Two of these pins, one above and one below, form the steering axis of an articulated cargo drone, 400 a year. Outward from the joint's centre, each passes a 12 mm thick ear with a 30 mm bore at 56 to 68 mm, a spacer, and a bearing's inner ring, 30 mm bore, at 73 to 95 mm; it has to clamp all three together, and the middle must stay clear for 20 mm each way, for a cable. The bearing brings up to 8.2 kN sideways, centred at 84 mm, in a wet and muddy place. The outer end needs a 10 mm seat for the holder of an angle sensor's magnet, and has to be held from there while the pin is tightened.

The bores set a 30 mm shank, which is ground for a close sliding fit. The load acts 16 mm outside the ear: 8,200 × 16 / 2,650 = 50 MPa. I turn it from heat-treated 42CrMo4 for a strong thread.

A 36 mm head, 5 mm high, bears on the ring. The other end is an M20 x 1.5 thread that stops at 21 mm, so two pins leave 42 mm between them for the cable. The full shank ends at 57 mm, 1 mm inside the ear. The nut's washer therefore presses on the ear and not on the pin's shoulder, and the clamping force reaches the ring.

The head has a 10 mm hole, 4 mm deep, on its axis for the magnet's holder. Two 5 mm holes, 22 mm apart, take a pin spanner; a hexagon there would use up the sensor's place.

The part in FreeCAD (millimetres):

```python
"""King pin."""

import FreeCAD as App
import Part
from FreeCAD import Vector

SLIP = 0.02
LUG_Z = 71
CLEVIS_LUG_T = 20
CAP_PILOT = 2
PIVOT_BEARING = (30, 47, 18)
PIVOT_INNER_W = 22
EAR_Z = 56
PIN_HEAD_D = 36
PIN_HEAD_H = 5
PIN_THREAD = 20
PIN_END = 21
SPANNER_HOLES = [(11, 0), (-11, 0)]
SPANNER_D = 5
SPANNER_DEPTH = 4
HOLDER_SPIGOT = (10, 4)


def broken(profile, size=0.5):
    """An anticlockwise half section (radius, z) with its outside corners chamfered."""
    points, cut = [Vector(r, z, 0) for r, z in profile], []
    for a, b, c in zip(points[-1:] + points, points, points[1:] + points[:1]):
        u, v = (b - a).normalize(), (c - b).normalize()
        sharp = b.x > 0 and u.cross(v).z > 0.9 and min((b - a).Length, (c - b).Length) > 2.1 * size
        cut += [b - u * size, b + v * size] if sharp else [b]
    return [(p.x, p.y) for p in cut]


def revolved(profile):
    """A half section (radius, z) revolved about z."""
    points = [Vector(r, 0, z) for r, z in profile]
    face = Part.Face(Part.makePolygon(points + points[:1]))
    return face.revolve(Vector(0, 0, 0), Vector(0, 0, 1), 360)


def drill(shape, places, diameter, depth, point=False):
    """Holes that go down z from each place; point leaves the drill's cone."""
    r = diameter / 2
    bit = revolved([(0, 0), (0, -depth - 0.36 * r * point), (r, -depth), (r, 0)])
    for at in places:
        shape = shape.cut(bit.translated(Vector(*at)))
    return shape


def steps(*rows):
    """One flank of a half section from rows (diameter, from, to)."""
    return [(d / 2, z) for d, *ends in rows for z in ends]


LUG_TOP = LUG_Z + CLEVIS_LUG_T
PIVOT_Z = LUG_TOP + CAP_PILOT - (PIVOT_BEARING[2] + PIVOT_INNER_W) / 2  # the lower face of the bearing's inner ring
PIN_TOP = PIVOT_Z + PIVOT_INNER_W + PIN_HEAD_H
PIN_RELIEF = (PIN_THREAD - 2.4, EAR_Z - 2, EAR_Z + 1)
KING_PIN = broken(
    [(0, PIN_END), (PIN_THREAD / 2 - 1.2, PIN_END)]
    + steps(
        (PIN_THREAD, PIN_END + 1.2, PIN_RELIEF[1]),
        PIN_RELIEF,
        (PIVOT_BEARING[0] - SLIP, PIN_RELIEF[2], PIN_TOP - PIN_HEAD_H),
        (PIN_HEAD_D, PIN_TOP - PIN_HEAD_H, PIN_TOP),
    )
    + [(0, PIN_TOP)]
)

pin = revolved(KING_PIN)
pin = drill(pin, [(0, 0, PIN_TOP)], *HOLDER_SPIGOT)
pin = drill(pin, [(*p, PIN_TOP) for p in SPANNER_HOLES], SPANNER_D, SPANNER_DEPTH, point=True)

result = pin
Part.show(result)
```
